Under a cold water tank we need something that keeps it off the steel deck, both for heat and so that the deck doesn't sweat. The tank is polyethylene, its water 9 °C at the coldest, the room 40 °C at the warmest.

The tank's underside is flat out to 390 mm diameter, except for two raised rings that don't bear: 80 to 180 mm and 240 to 340 mm, with their rounded feet. The water weighs 610 N, the empty tank with its lid about 50 N. A foam jacket surrounds the tank, 440 mm outside, and its lower edge has to be closed off too. Tape will later run round that joint. The tank is held sideways by other parts. Quantity: 400 a year, one to a machine.

I choose a plain disc of closed-cell foam, 10 mm thick, cut from sheet. It insulates, takes up small unevenness in the moulded floor and drinks no condensate.

The diameter is 440 mm, flush with the jacket outside. The jacket's lower edge stands on it, so no cold wall is left open, and the tape finds one smooth face.

The load is light. Without the two raised rings, the floor bears on about 0.053 m², so 660 N for water, tank and lid gives 12 kPa. Whether the foam creeps under that over the years should be tested with a loaded sample.

Since other parts locate the tank, the disc needs no holes or edges, and either face may lie upward.

The part in OpenSCAD (millimetres):

```openscad
// Tank pad.

$fn = 360;

FOAM = 10;
TANK_R = 210;
JACKET_R = TANK_R + FOAM;

d = 2 * JACKET_R;
length = FOAM;

cylinder(d = d, h = length);
```
